Joins a robot's waist reducer to the shoulder above it. Datum: the reducer's output face, z up, x to the front.

- Output: 70 mm across, sixteen M3 threads, 7.2 deep, on a 62 mm circle.
- Shoulder: its flat foot lies at z = 12, with M4 clearance holes at (±18, ±48) and at radius 56, ±14° and ±32°, and a 4 mm dowel at (41, 0).
- Cable tube: enters from above on the axis, 28 mm across for 11.5 mm.
- Fixed collar round the joint: inner radius 61, outer radius 65.5, top at z = 5. Dirt should stay out of it.
- A 10 mm stop pin at (53, 0) must reach down to z = −8.2. A loose ring under it has its top at z = −3.
- A 3 mm gauge pin comes in from +y at x = 0, z = 1.
- Peaks: 82 N m turning, 113 N m tilting.
- 1,500 a year.

Everything here is round the axis except holes, so I turn it from 6061-T6 and drill it afterwards. The threads hold better than in cast metal.

The disc is 12 mm thick over the output. Outside that it reaches 2.5 mm lower, which makes a 70 mm recess that centres it on the reducer and gives 14.5 mm of depth for the blind M4 threads. Sixteen counterbored M3 screws hold it down. At 82 N m each passes 82 / 0.031 / 16 = 165 N, so 1.1 kN of preload is enough at a friction of 0.15.

The lower skirt is 121 mm across and runs 0.5 mm inside the collar. Above it a 128 mm rim reaches over the collar's top with a 1 mm gap, so dirt has to turn a corner; its upper side slopes off. The stop pin is pressed into a reamed through hole. The gauge hole is reamed into the skirt. Paint covers what shows, and the seats are masked.

The part in CadQuery (millimetres):

```python
"""Turntable. Heights count from the robot's mounting face: the reducer's output face, the brief's z = 0, lies at z = 170 here."""

import math
import cadquery as cq

LEAD_IN = 0.4  # chamfer on seats and shaft ends
PITCH = {4: 0.7}
CLEAR = {3: 3.4}
SINK = {3: 6.2}  # counterbores for cap screws
DOWEL = 4
ORIGIN_PIN = 3

# sealed hollow strain wave reducer, size 20
REDUCER_OUT = 19
REDUCER_OUT_D = 70
REDUCER_OUT_PCD = 62
REDUCER_OUT_N = 16
OUTPUT_PILOT = 2.5  # how far an output reaches into the link that it carries


def polar(r, degrees):
    return r * math.cos(math.radians(degrees)), r * math.sin(math.radians(degrees))


COLLAR_TOP = 175
J1_SEAT = 151
STOP_R = 53
STOP_PIN = 10
STOP_DRIVER = [(STOP_R, 0)]
RING_ROOM = 61
J1_ORIGIN = (0, 171)  # x, z
TABLE_R = 64
TABLE_TOP = 182
J1_TUBE_PILOT = 28
SHOULDER_SCREWS = [(18, -48), (18, 48), (-18, 48), (-18, -48)] + [polar(56, a) for a in (-32, -14, 14, 32)]
SHOULDER_DOWEL = [(41, 0)]

DRILL_POINT = math.tan(math.radians(20))  # of a 140 degree drill, for each mm of radius


def turned(profile):
    """Revolves a profile of (radius, z) about the z axis."""
    return cq.Workplane("XZ").polyline(profile).close().revolve(360, (0, 0, 0), (0, 1, 0))


def blind_holes(plane, spots, d, depth, drill_d, drill_depth):
    """Reamed or tapped holes, with the deeper hole of the drill that goes first."""
    hole = turned([
        (0, 0), (d / 2, 0), (d / 2, -depth), (drill_d / 2, -depth),
        (drill_d / 2, -drill_depth), (0, -drill_depth - DRILL_POINT * drill_d / 2),
    ]).val()
    return plane.pushPoints(spots).eachpoint(lambda loc: hole.moved(loc), useLocalCoordinates=True)


def eased(profile, corners, size=LEAD_IN):
    """A profile with these corners chamfered."""
    out = []
    for k, p in enumerate(profile):
        if k not in corners:
            out.append(p)
            continue
        for q in (profile[k - 1], profile[(k + 1) % len(profile)]):
            t = size / math.dist(p, q)
            out.append((p[0] + t * (q[0] - p[0]), p[1] + t * (q[1] - p[1])))
    return out


J1_FACE = J1_SEAT + REDUCER_OUT
TABLE_LOW, TUBE_SEAT_R, TABLE_SKIRT = J1_FACE - OUTPUT_PILOT, J1_TUBE_PILOT / 2, RING_ROOM - 0.5
TURNTABLE = eased([
    (TUBE_SEAT_R, J1_FACE),
    (REDUCER_OUT_D / 2, J1_FACE),
    (REDUCER_OUT_D / 2, TABLE_LOW),
    (TABLE_SKIRT, TABLE_LOW),
    (TABLE_SKIRT, COLLAR_TOP + 1),
    (TABLE_R, COLLAR_TOP + 1),
    (TABLE_R, COLLAR_TOP + 1.8),
    (TABLE_R - 7, TABLE_TOP),
    (TUBE_SEAT_R, TABLE_TOP),
], (0, 2, 3, 5, 8))

top = cq.Workplane("XY", origin=(0, 0, TABLE_TOP))
side = cq.Workplane("ZX", origin=(J1_ORIGIN[0], TABLE_SKIRT, J1_ORIGIN[1]))

piece = turned(TURNTABLE)

# output screws and screw seats
piece = (
    piece.copyWorkplane(top)
    .polarArray(REDUCER_OUT_PCD / 2, 0, 360, REDUCER_OUT_N)
    .cboreHole(CLEAR[3], SINK[3], 4.5)
)

# shoulder screws
piece = piece.cut(blind_holes(top, SHOULDER_SCREWS, 4, 10.5, 4 - PITCH[4], 10.5 + 2 * PITCH[4]))

# dowel
piece = piece.cut(blind_holes(top, SHOULDER_DOWEL, DOWEL, 6, DOWEL - 0.2, 6.8))

# stop pin
piece = piece.copyWorkplane(top).pushPoints(STOP_DRIVER).hole(STOP_PIN)

# origin hole
piece = piece.cut(blind_holes(side, [(0, 0)], ORIGIN_PIN, 6, ORIGIN_PIN - 0.2, 6.8))

result = piece
```
